- Carries two linear ball bushings that guide a lifting platform, one such piece on each side of a welded frame.
- Datum: robot centre on the floor, z up. It is welded on the top edge of an upright plate at x 140 to 148, z 207.
- Bushing axes: vertical, at (185, ±140). Body 32 diameter, 80 long. Flange 54 diameter, 8 thick, four M5 on a 43 circle at 45°; flange top at z 222.
- The axes must be square and true to each other after welding.
- Load: when the platform rests on its stops, up to 1.85 kN down on one bushing. Braking adds 540 N sideways, shared by four.
- A turning guard, 524.6 inside diameter about the robot's axis, comes down to z 214. Stay inside it.
- Dry indoor use. 800 a year.

Two accurate seats on a frame that moves in welding: that calls for machining last. I cut the shelf from 8 mm S355 plate by laser and weld it on. The seats of both shelves are then faced 1 mm deep and bored to 32 mm in one set-up. The faced top lies at 214 mm, which puts the flange tops at 222 mm.

Each seat hangs 37 mm outside the upright plate. With 84 mm of plate taking part, most of it faced to 7 mm, bending at the weld is about 1,850 N × 37 mm / 750 mm³ = 91 MPa, low for S355.

The outer corners are rounded at 28 mm about the bushing axes. They reach 260 mm from the robot's centre and stay inside the guard's 262 mm; a square corner would reach 271 mm. Between the seats the plate narrows to x = 168, since little load passes there.

Eight M5 threads hold the flanges. Two 9 mm holes locate the shelf in the welding jig.

The model, in build123d:

```python
"""Guide shelf. x and y run from the robot's centre; z = 0 is the shelf's underside, 207 above the floor."""

import math
from build123d import *

SIDES = (1, -1)  # the shelf's +y end, then its -y end
LEAD_IN = 0.5
WEB_T = 8
WEB_X = 140
SHELF_X, SHELF_Y, SHELF_WAIST = 213, 168, 168
SHELF_SEAT_Y, FACING = 110, 1  # seats of bearings are faced this deep after welding
JIG_HOLE = 9  # locates a plate in the welding jig and holds it on the mill
GUIDE_X = 185
GUIDE_Y = 140
BUSHING_D = 32
BUSHING_BOLTS = 43


def bolt_circle(d, count, start=0.0):
    return [(d / 2 * math.cos(a), d / 2 * math.sin(a)) for k in range(count) for a in [math.radians(start + 360 * k / count)]]


def about(at, points):
    return [(at[0] + x, at[1] + y) for x, y in points]


def half_section(points):
    """The face that is revolved about z, from its (r, z) corners."""
    return Face(Wire.make_polygon([(r, 0, z) for r, z in points]))


def rounded(corners, grow=0.0):
    """A face from its (x, y) or (x, y, radius) corners, grown all round."""
    face = Face(Wire.make_polygon([c[:2] for c in corners]))
    for x, y, r in (c for c in corners if c[2:] and c[2]):
        face = face.fillet_2d(r, [face.vertices().sort_by_distance((x, y, 0))[0]])
    if grow:
        face = Face(face.outer_wire().offset_2d(grow))
    return face if face.normal_at().Z > 0 else -face


def seat(d, t, both=False):
    """The section of a bore through a plate, with a lead-in on top or on both faces."""
    foot = [(d / 2 + LEAD_IN, 0), (d / 2, LEAD_IN)] if both else [(d / 2, 0)]
    return half_section([(0, 0), *foot, (d / 2, t - LEAD_IN), (d / 2 + LEAD_IN, t), (0, t)])


def seats(points, d, t, both=False):
    return [Solid.revolve(seat(d, t, both), 360, Axis.Z).moved(Location(p)) for p in points]


SHELF_SEATS = [(GUIDE_X, s * GUIDE_Y) for s in SIDES]
BUSHING_HOLES = bolt_circle(BUSHING_BOLTS, 4, 45)
SHELF_CLAMPS = [(172, s * 100) for s in SIDES]
SHELF_TAPS = [p for at in SHELF_SEATS for p in about(at, BUSHING_HOLES)]

half = [(WEB_X, SHELF_Y), (SHELF_X, SHELF_Y, SHELF_X - GUIDE_X), (SHELF_X, GUIDE_Y - 30, 15), (SHELF_WAIST, GUIDE_Y - 70, 15)]
with BuildPart() as p:
    with BuildSketch():
        add(rounded(half + [(c[0], -c[1], *c[2:]) for c in half[::-1]]))
        with Locations(*SHELF_CLAMPS):
            Circle(JIG_HOLE / 2, mode=Mode.SUBTRACT)
        with Locations(*SHELF_TAPS):
            Circle(2.5, mode=Mode.SUBTRACT)
    extrude(amount=WEB_T)
    with BuildSketch(Plane.XY.offset(WEB_T)):
        with Locations(*SHELF_SEATS):
            Rectangle(100, 2 * (GUIDE_Y - SHELF_SEAT_Y))
    extrude(amount=-FACING, mode=Mode.SUBTRACT)
    add(seats(SHELF_SEATS, BUSHING_D, WEB_T - FACING), mode=Mode.SUBTRACT)

result = p.part
```
